- The plate on which a six-axis robot stands, on top of a welded floor stand.
- Datum: the swing axis and the underside of the robot's foot.
- Above: a 700 mm square foot that rests on 165 mm pads at its corners, which stand 6 mm proud of the rest of its underside. Eight M20 bolts at (±305, ±232) and (±232, ±305) reach 22 mm below the foot. Two 16 mm dowels at (298, 298) and (-298, -298) reach 20 mm below it.
- Below: four upright box tubes, 100 mm square, centred at (±296, ±296), and four more lying between them, all with level tops. They are welded on, and their walls stay undrilled.
- Load: 12.5 kN of weight, 13 kNm of overturning, 7.8 kNm of twist; in a crash against the robot's stops about 25 and 40 kNm.
- The foot must not rock after welding. Dry hall.
- Outline within 750 mm square. 600 a year.

Welding pulls any plate out of flat, so the seats for the foot have to be made afterwards. I laser-cut the plate from 25 mm S235, weld it, and then mill four corner pads 2 mm deep. The dowel holes are reamed after that too.

The pads keep 23 mm. The bolts use 22 mm of it and end 1 mm above the tubes. In a crash, overturning is worst towards a corner: it lifts each of the two bolts opposite with about 25 / (0.76 × 2) = 16 kN, little for that length of thread in mild steel.

The plate is 704 mm square. It stands 6 mm past the outer faces of the tubes, which gives the weld a ledge.

Nothing bears on the middle, so a window of 380 mm square with 80 mm corners saves 27 kg. Four 6.8 mm holes take the screws that hold the stand on the milling table.

CAD program (CadQuery, mm):

```python
"""Riser top. z = 0 is the plate's underside; the underside of the robot's foot is at z = 23."""

import cadquery as cq

RISER_H = 330
CLAMP_HOLE = 6.8  # takes the screws that hold a casting or the riser on the machine's table


def corners(u, v):
    return [(a * u, b * v) for a, b in ((1, 1), (-1, 1), (-1, -1), (1, -1))]


FOOT = 700
PAD = 165
FOOT_BOLTS = [*corners(305, 232), *corners(232, 305)]
FOOT_DOWELS, FOOT_DOWEL_D = [(-298, -298), (298, 298)], 16
TOP_T = 25
TOP_UNDER = RISER_H - TOP_T + 2  # the pads for the foot are milled 2 deep after welding

window = cq.Workplane("XY").rect(380, 380).extrude(TOP_T).edges("|Z").fillet(80)
pads = (
    cq.Workplane("XY", origin=(0, 0, RISER_H - TOP_UNDER))
    .rarray(FOOT - PAD, FOOT - PAD, 2, 2)
    .rect(PAD + 28, PAD + 28)
    .extrude(3)
    .edges("|Z")
    .fillet(11)
)

plate = (
    cq.Workplane("XY")
    .rect(FOOT + 4, FOOT + 4)
    .extrude(TOP_T)
    .edges("|Z")
    .fillet(12)
    .cut(window)
    .cut(pads)
)

# clamping holes, foot bolts, foot dowels
plate = (
    plate.faces(">Z")
    .workplane(origin=(0, 0, TOP_T))
    .pushPoints(corners(220, 120))
    .hole(CLAMP_HOLE)
    .pushPoints(FOOT_BOLTS)
    .hole(20)
    .pushPoints(FOOT_DOWELS)
    .hole(FOOT_DOWEL_D)
)

result = plate
```
